A floor-cleaning robot needs 600 side members a year that join its drive wheels and casters to the frame. Measured from the floor under the drive axle, a top plate lies on the member at 210 mm height, a battery tray 5 mm thick meets its side at 157 to 162 mm between 115 mm behind and 125 mm ahead of the axle, but for a cable opening from 14 to 70 mm ahead, and a caster plate has its upper face at 136 mm, from 475 to 555 mm ahead. At the axle, 100 mm up, a bearing housing and a reducer clamp it from both sides with four M6 screws on a 76 mm circle, at 45°, and the reducer's 47 mm pilot passes through; the wheel presses up with 1,000 N, 61 mm outboard, and a caster with up to 800 N, 480 mm ahead, or 550 mm in reverse. Between 130 and 430 mm ahead a brush deck rises to 146 mm, and everything gets wet.

All the joints lie in one upright plane, so a flat plate does the job: 5 mm S355, laser cut, welded to its neighbours and powder coated. With no bends, the same piece serves left and right.

Over the deck the lower edge is at 158 mm, 12 mm clear of the raised deck. That leaves a depth of 52 mm. In reverse the caster bends it there with 800 N × 415 mm = 332 N·m; over 5 × 52² / 6 = 2,253 mm³ that is 147 MPa.

At the axle the plate widens into a lobe. Just under the tray it is about 177 mm wide, and the wheel's 61 N·m across the plate gives some 83 MPa. S355 leaves room for knocks in both places.

The 47.2 mm hole only clears the pilot, which centres the housing directly, so the laser's accuracy is enough. Powder some 0.08 mm thick would take 0.16 mm of the 0.2 mm play, so the hole and the clamped faces round it, 92 mm across, are masked, and greased when the drive goes on. The front end steps down to 136 mm to stand on the caster plate.

CAD program (build123d, mm):

```python
"""Rail."""

import math
from build123d import *

X = Vector(1, 0, 0)
CUT = Mode.SUBTRACT
CLEAR = {3: 3.4, 4: 4.5, 5: 5.5, 6: 6.6, 8: 9}  # clearance holes, ISO 273 medium
FLOOR_Z = 215
ARCH_Y = -115
PLATE_T = 5
RAIL_T = 5
PLATE_Z = FLOOR_Z - PLATE_T
CASTER_Y = 515
CASTER_H = 130
CASTER_T = 6
AXLE_Z = 100
BEARING_D = 47
DRIVE_PCD = 76


def rod(d, at, way, length, mode=Mode.ADD):
    add(Solid.make_cylinder(d / 2, length, Plane(origin=at, z_dir=way)), mode=mode)


def bores(d, points, way, depth):
    """Holes that start at the points."""
    add([Solid.make_cylinder(d / 2, depth, Plane(origin=p, z_dir=way)) for p in points], mode=CUT)


def outline(corners, plane=Plane.XY):
    """A flat face through corners (u, v) or (u, v, radius)."""
    face = Face(Wire.make_polygon([c[:2] for c in corners]))
    for u, v, *r in corners:
        if r and r[0]:
            face = face.fillet_2d(r[0], [face.vertices().sort_by_distance((u, v, 0))[0]])
    return plane * face


def circle_of(r, count, start=0, z=0):
    return [(r * math.cos(a), r * math.sin(a), z) for a in (math.radians(start + k * 360 / count) for k in range(count))]


seat = CASTER_H + CASTER_T
with BuildPart() as rail:
    extrude(outline([(ARCH_Y, PLATE_Z, 8), (ARCH_Y, 148, 8), (-88, 148, 15), (-52, 46, 25), (52, 46, 25), (90, 150, 15), (125, 150, 10), (135, 158, 10), (448, 158, 10), (CASTER_Y - 45, seat),
                     (CASTER_Y + 45, seat), (CASTER_Y + 45, PLATE_Z)], Plane.YZ), RAIL_T, dir=X)
    rod(BEARING_D + 0.2, (0, 0, AXLE_Z), X, RAIL_T, CUT)
    bores(CLEAR[6], [(0, y, AXLE_Z + z) for y, z, _ in circle_of(DRIVE_PCD / 2, 4, 45)], X, RAIL_T)

result = rail.part
```
